Inside a belt roller, two 6001 ball bearings sit against shoulders that hold their outer rings 14 mm apart. An M8 screw passes through both and clamps the inner rings with about 15 kN. Something has to keep those inner rings apart, or the clamping force would go through the balls. The inner rings have a 12 mm bore and are 17.1 mm across at the face, and the roller's bore round them is 24 mm. The piece stands still while the roller turns about it. Each robot has six, so 1,200 a year.

A plain tube is enough, and its length is what matters: 14 mm, the same as the shoulders' distance, so that the clamped bearings run free. I turn and drill it from 11SMnPb30 bar, part it off and face it to length.

The outside is 16 mm. That stays inside the 17.1 mm inner ring, so it never rubs on a seal, and leaves 4 mm all round to the turning roller. The bore is 8.2 mm, an easy fit over the screw.

The highest pressure is where the chamfered end meets the ring, on an annulus from 12 to 15.4 mm. With 15 kN it is 15,000 / 73 = 205 MPa, which cold-drawn bar stands. Only one end has the 0.3 mm chamfer.

CAD program (build123d, mm):

```python
"""Idler sleeve."""

import math
from collections import namedtuple
from build123d import *

IDLER_W = 30
Bearing = namedtuple("Bearing", "bore outside width inner race")
B6001 = Bearing(12, 28, 8, 17.1, 23.2)
IDLER_SCREW = 8


def outline(points):
    """A face inside (x, y) or (x, y, corner radius) points."""
    rim = []
    for before, (x, y, *radius), after in zip([points[-1], *points], points, [*points[1:], points[0]]):
        here = Vector(x, y)
        back, on = (Vector(*before[:2]) - here).normalized(), (Vector(*after[:2]) - here).normalized()
        if radius and radius[0]:
            half = math.radians(back.get_angle(on)) / 2
            leg, rise = radius[0] / math.tan(half), radius[0] / math.sin(half) - radius[0]
            rim.append((here + back * leg, here + (back + on).normalized() * rise, here + on * leg))
        else:
            rim.append((here,))
    edges = []
    for corner, following in zip(rim, [*rim[1:], rim[0]]):
        if len(corner) == 3:
            edges.append(Edge.make_three_point_arc(*corner))
        if (following[0] - corner[-1]).length > 1e-6:
            edges.append(Edge.make_line(corner[-1], following[0]))
    face = Face(Wire(edges))
    return face if face.normal_at().Z > 0 else -face


def spin(points):
    """A turned shape about z from (radius, z) points."""
    revolve(Plane.XZ * outline(points), Axis.Z)


def collar(bearing):
    """The radius of what bears on an inner ring only."""
    return math.floor(bearing.inner - 0.5) / 2


r, bore, length, edge = collar(B6001), IDLER_SCREW / 2 + 0.1, IDLER_W - 2 * B6001.width, 0.3
with BuildPart() as sleeve:
    spin([(bore, 0), (r, 0), (r, length - edge), (r - edge, length), (bore, length)])

result = sleeve.part
```
